Design the finger of a robot's parallel gripper, which picks machined parts out of full bins. A gripper has two, so 120 a year are needed.

- It mounts on a jaw with a flat face 15 mm wide, which runs 18.5 back from the jaw's end and has two M3 threads, 5 and 13 from that end.
- The tip must reach at least 95 beyond the jaw's end, and be slim enough to slip between parts.
- A bought rubber sleeve, for a tip of 13 × 3 × 22, forms the pad. Its wall is 1.5.
- When the gripper is shut, each jaw face stands 8.5 from the middle, and the pads must just meet.
- Worst load: 70 N of grip and 40 N of part weight together, square to the pad.
- Screw heads mustn't stand out into the grip.

A long, thin lever with 110 N at its end calls for a strong light metal: 7075, with its profile milled from bar.

The gripping side is one flat face, 7 mm from the jaw; with the sleeve's 1.5 it meets the other pad at 8.5. All the taper is on the outside. The finger is 13 wide and 126 long, so it reaches 108 beyond the jaw. It is 7 thick at the root and thins to 3 where the sleeve begins.

That taper keeps the stress nearly even. With the load at the pad's middle it is 110 × 97 / (13 × 7² / 6) = 100 MPa at the jaw's end, and it peaks at about 108 MPa halfway along, far below what 7075 stands.

Two counterbores, 3.3 deep, sink the M3 heads under the gripping face and leave 3.7 mm to clamp.

The model, in OpenSCAD:

```openscad
// Finger. x runs toward the tip, with the jaw's end at x = 200; the jaw's face is z = 0.

$fn = 96;
eps = 0.01;

CLEAR = 3.4;  // M3
SINK = 6;     // counterbore for an ISO 4762 head, M3
JAW_END = 200;
FINGER_W = 13;
FINGER_T = 7;
FINGER_TIP = 3;
FINGER_START = 182;
FINGER_END = 308;
FINGER_SCREWS = [187, 195];
FINGER_SINK = 3.3;
PAD = [3, 14, 22];

// Flat on the side that grips, and tapered outside from the jaw to the tip.
module finger_profile() {
    polygon([
        [FINGER_START, 0],
        [JAW_END + 2, 0],
        [FINGER_END - PAD[2], FINGER_T - FINGER_TIP],
        [FINGER_END, FINGER_T - FINGER_TIP],
        [FINGER_END, FINGER_T],
        [FINGER_START, FINGER_T]
    ]);
}

module screw_hole() {
    translate([0, 0, -eps])
        cylinder(d = CLEAR, h = FINGER_T + 2 * eps);
    translate([0, 0, FINGER_T - FINGER_SINK])
        cylinder(d = SINK, h = FINGER_SINK + eps);
}

module finger() {
    difference() {
        rotate([90, 0, 0])
            linear_extrude(height = FINGER_W, center = true)
                finger_profile();
        for (x = FINGER_SCREWS)
            translate([x, 0, 0])
                screw_hole();
    }
}

finger();
```
